In the sliding joint of a car's drive shaft, three rollers on needle bearings carry the torque. This piece holds them on the shaft. Heights are from the shaft's axis.

- Shaft: 40/80 spline, 37 teeth, 24.13 mm across. The piece sits without lash between two wire rings in 1.7 mm grooves, 23.7 mm between groove centres.
- Three rollers, 120 degrees apart, centred at 20.5 mm, bore 22.55 mm. Each runs on 32 needles of 2 x 11.8 mm, starting at 14.3 mm.
- A cup with an 18.7 mm bore covers the needles at 26.2 mm. A clip of 1.1 mm wire, 17.3 mm inside, holds it, centred at 27.3 mm.
- The housing's bore is 43 mm between its tracks and 65 mm at their roofs. The joint bends up to 23 degrees.
- 1,200 N m either way; greased.
- 200,000 a year.

Each arm takes 1,200/(3 × 0.0205) = 19.5 kN through needles that run directly on it. That asks for a bearing-hard skin on a tough core: 16MnCr5, forged flat, turned, broached, case hardened, with the trunnions ground.

The needles and the roller's bore leave an 18.5 mm trunnion. The hub is a slice of a 38 mm sphere, 22 mm wide to fit between the rings. Being round, it keeps its clearance to the 43 mm bore when the joint bends. Three flats at 14.3 mm form the shoulders for the needles.

Only 2.1 mm of steel lies between each flat and the spline, so the trunnion's root is the place to watch. A round relief of 1.1 mm radius there avoids a sharp corner and lets the grinding wheel run out. The spline's gaps are 0.01 mm narrower than the shaft's teeth, a light press. The trunnions end at 29 mm, just past the clip.

CAD program (FreeCAD, mm):

```python
"""Spider."""

import math
import FreeCAD as App
import Part
from FreeCAD import Vector

SHAFT_SPLINE = (40, 37)  # 40/80
FLANK, ADDENDUM, DEDENDUM = 30, 0.5, 0.675  # the standard's pressure angle, and its depths in modules
TOOTH_PLAY = 0.03  # comes off the width of a tooth
HUB_GRIP = 0.01  # the hub's gaps are so much narrower than the shaft's teeth: a light press without lash
CLIP_GROOVE = (17.3, 1.2)
BOSS_D, BOSS_W = 38, 22
SHOULDER, TRUNNION_D, TRUNNION_TIP, CLIP_Z = 14.3, 18.5, 29, 27.3
ROOT_RELIEF = (17.9, 2.2)  # rounds the trunnion's root under the needles' ends, and lets the wheel run out
ROOT_RELIEF_Z = SHOULDER + ROOT_RELIEF[1] / 2


def spline_d(spline, modules=0):
    """The diameter so many modules above the pitch circle."""
    pitch, teeth = spline
    return 25.4 / pitch * (teeth + 2 * modules)


def involute(degrees):
    return math.tan(math.radians(degrees)) - math.radians(degrees)


def half_tooth(spline, d, thinner=TOOTH_PLAY):
    """Half the angle, in radians, that a tooth spans at a diameter."""
    roll = math.degrees(math.acos(spline_d(spline) * math.cos(math.radians(FLANK)) / d))
    return math.pi / 2 / spline[1] - thinner / spline_d(spline) + involute(FLANK) - involute(roll)


def spline_flanks(spline):
    """Three points on each involute flank of the hub."""
    diameters = [spline_d(spline, k) for k in (-ADDENDUM, 0, DEDENDUM)]
    flanks = []
    for k in range(spline[1]):
        for side in (-1, 1):
            flank = []
            for d in diameters[::-side]:
                angle = 2 * math.pi * (k + 0.5) / spline[1] + side * half_tooth(spline, d, TOOTH_PLAY + HUB_GRIP)
                flank.append(Vector(d / 2 * math.cos(angle), d / 2 * math.sin(angle), -BOSS_W))
            flanks.append(flank)
    return flanks


def hub_section():
    flanks = spline_flanks(SHAFT_SPLINE)
    edges = []
    for flank, following in zip(flanks, flanks[1:] + flanks[:1]):
        edges.append(Part.Arc(*flank).toShape())
        edges.append(Part.LineSegment(flank[-1], following[0]).toShape())
    return Part.Face(Part.Wire(edges))


def trunnion_outline():
    """The half section of a trunnion, with its clip groove and the round relief at its root."""
    r = TRUNNION_D / 2
    clip_r, clip_w = CLIP_GROOVE[0] / 2, CLIP_GROOVE[1]
    relief_r = ROOT_RELIEF[1] / 2
    relief_x = sum(ROOT_RELIEF) / 2
    relief_top = ROOT_RELIEF_Z + math.sqrt(relief_r**2 - (relief_x - r)**2)
    points = [
        Vector(relief_x, 0, SHOULDER),
        Vector(0, 0, SHOULDER),
        Vector(0, 0, TRUNNION_TIP),
        Vector(r - 0.6, 0, TRUNNION_TIP),
        Vector(r, 0, TRUNNION_TIP - 0.6),
        Vector(r, 0, CLIP_Z + clip_w / 2),
        Vector(clip_r, 0, CLIP_Z + clip_w / 2),
        Vector(clip_r, 0, CLIP_Z - clip_w / 2),
        Vector(r, 0, CLIP_Z - clip_w / 2),
        Vector(r, 0, relief_top),
    ]
    relief = Part.Arc(points[-1], Vector(ROOT_RELIEF[0] / 2, 0, ROOT_RELIEF_Z), points[0])
    return Part.Face(Part.Wire(Part.makePolygon(points).Edges + [relief.toShape()]))


trunnion = trunnion_outline().revolve(Vector(0, 0, 0), Vector(0, 0, 1), 360)
trunnion = trunnion.rotated(Vector(0, 0, 0), Vector(0, 1, 0), 90)

corners = [
    Vector(2 * SHOULDER * math.cos(math.radians(a)), 2 * SHOULDER * math.sin(math.radians(a)), -BOSS_W / 2)
    for a in (60, 180, 300)
]
boss = Part.Face(Part.makePolygon(corners + corners[:1])).extrude(Vector(0, 0, BOSS_W))
spider = Part.makeSphere(BOSS_D / 2).common(boss)
for angle in (0, 120, 240):
    spider = spider.fuse(trunnion.rotated(Vector(0, 0, 0), Vector(0, 0, 1), angle))
spider = spider.cut(hub_section().extrude(Vector(0, 0, 2 * BOSS_W)))

result = spider.removeSplitter()
Part.show(result)
```
